In a model servo's gear train, this gear has to turn round a fixed tower that fills the space below its pin. Heights in mm, from the underside of the gear's lower teeth:

- Tower: 7.1 across up to 1.4, then a boss 4.3 across up to 4.95, whose top carries the gear. A steel pin, 1.5 across, continues upward. The cover's face is at 9.55.
- Driven by a 9-tooth pinion, module 0.4, shifted +0.4, 9.05 away, from -0.35 to 1.9; ratio 4.
- Drives a 27-tooth wheel, module 0.5, shifted -0.4, 9.05 away on the same side, from 6.6 to 9.4; ratio 3.
- Between those two levels, a pinion 6.4 across turns on that same far axis, from 2.15 up.
- Another wheel passes underneath, its top at -0.35.
- Stall torque is 0.077 N m, in grease.

Both centre distances include 0.05 for scatter and swelling. Yearly need: 200,000, for a cheap product.

The tower decides the shape: a bell. Its rim carries the 36-tooth wheel, and the 9-tooth pinion stands on its crown, above the tower. The hollow is 8 mm wide and clears the tower by about 0.4 mm all round.

At stall the upper teeth carry 0.077 N m / 2.25 mm = 34 N. Over 2.8 mm of contact at module 0.5, with a form factor of 3, the roots see about 73 MPa. Glass-filled nylon breaks near 110 MPa, so moulding is possible, and it makes this hollow shape in one step.

The bell's wall is 1.2 mm, which keeps it clear of the 6.4 mm pinion next to it. The wheel is 1.8 mm wide and ends below that pinion. A 1.54 mm bore runs 4.1 mm along the pin, above a widened mouth.

A wheel passes only 0.35 mm underneath, so gate stubs could rub. The three gates therefore lie in a recess 0.5 mm deep at the bell's mouth.

The model, in build123d:

```python
"""Second gear."""

import functools
import math
from build123d import *

DRAFT = 1.0
SHUT_DRAFT = 3.0
MESH_2 = (0.4, 9, 36, 0.04)
MESH_3 = (0.5, 9, 27, 0.04)
PRESSURE_ANGLE, SHIFT = 20, 0.4  # pinions are shifted out, wheels in
FACE_1, FACE_2, FACE_3, FACE_4 = 1.2, 1.8, 2.8, 4.0  # the wheels' widths
DECK = 25.5
THRUST_H = 0.6
END_PLAY = 0.05
GEAR_GAP = 0.35
FIRST_Z = DECK + THRUST_H + END_PLAY
SECOND_Z = FIRST_Z + FACE_1 + GEAR_GAP
THIRD_Z = SECOND_Z + FACE_2 + GEAR_GAP
OUTPUT_Z = THIRD_Z + 0.1
THIRD_WHEEL_Z = OUTPUT_Z + FACE_4 + GEAR_GAP
GEARS_TOP = THIRD_WHEEL_Z + FACE_3
NYLON_BORE = 1.54
BORE_MOUTH_D = 1.9
GEAR_WALL = 1.2
BELL_D, BELL_TOP = 8.0, 32.7  # the second gear's hollow
GATE_RECESS_D, GATE_RECESS_DEPTH = 10.4, 0.5  # in the bell's mouth; it sinks what is left of the gates
LEAD_IN = 0.3


def level(z):
    return Plane.XY.offset(z)


def disc(z, d, x=0.0, y=0.0):
    with BuildSketch(level(z)) as plan:
        with Locations((x, y)):
            Circle(d / 2)
    return plan.sketch


def tooth_plan(z, module, count, shift, backlash=0.0, start=0.0):
    """Involute teeth with round roots; the first tooth points to the angle start."""
    a, pitch = math.radians(PRESSURE_ANGLE), module * count / 2
    base, root = pitch * math.cos(a), pitch - module * (1.25 - shift)
    tip, foot = pitch + module * (1 + shift), max(base, root + 0.4 * module)
    involute = lambda t: math.tan(t) - t
    half = lambda r: math.degrees((math.pi / 2 + 2 * shift * math.tan(a) - backlash / module) / count + involute(a) - involute(math.acos(base / r)))
    point = lambda r, turn: Vector(r, 0).rotate(Axis.Z, turn)
    flank, step = (foot, 0.6 * foot + 0.4 * tip, tip), 360 / count
    arcs = []
    for turn in (start + k * step for k in range(count)):
        rising, falling = [point(r, turn - half(r)) for r in flank], [point(r, turn + half(r)) for r in flank[::-1]]
        arcs += [rising, (rising[-1], point(tip, turn), falling[0]), falling, (falling[-1], point(root, turn + step / 2), point(foot, turn + step - half(foot)))]
    with BuildSketch(level(z)) as plan:
        add(Face(Wire([Edge.make_three_point_arc(*arc) for arc in arcs])))
    return plan.sketch


def wheel_plan(z, mesh, toward):
    """A mesh's wheel, with a tooth toward its pinion. It carries all the backlash."""
    return tooth_plan(z, mesh[0], mesh[2], -SHIFT, mesh[3], toward)


def pinion_plan(z, mesh, toward):
    """A mesh's pinion, with a gap toward its wheel."""
    return tooth_plan(z, mesh[0], mesh[1], SHIFT, start=toward + 180 / mesh[1])


@functools.cache
def make_second_gear():
    """A bell that hangs over the tower: the wheel is its rim, the pinion stands on its top."""
    hollow, height = BELL_TOP - SECOND_Z, GEARS_TOP - SECOND_Z
    with BuildPart() as gear:
        extrude(wheel_plan(0, MESH_2, 180), amount=FACE_2)
        extrude(disc(FACE_2, BELL_D + 2 * GEAR_WALL), amount=hollow + GEAR_WALL - FACE_2, taper=DRAFT)
        fillet(gear.edges().group_by(Axis.Z)[-1], GEAR_WALL / 2)
        extrude(pinion_plan(hollow + GEAR_WALL, MESH_3, 180), amount=height - hollow - GEAR_WALL)
        with BuildPart(mode=Mode.SUBTRACT) as room:
            extrude(disc(0, BELL_D), amount=hollow, taper=DRAFT)
            fillet(room.edges().group_by(Axis.Z)[-1], GEAR_WALL / 3)
        extrude(disc(0, NYLON_BORE), amount=height, mode=Mode.SUBTRACT)
        extrude(disc(hollow, BORE_MOUTH_D), amount=LEAD_IN, taper=30, mode=Mode.SUBTRACT)
        with BuildPart(mode=Mode.SUBTRACT) as recess:
            extrude(disc(0, GATE_RECESS_D), amount=GATE_RECESS_DEPTH, taper=SHUT_DRAFT)
            fillet(recess.edges().group_by(Axis.Z)[-1], GATE_RECESS_DEPTH / 2)
    return gear.part


result = make_second_gear()
```
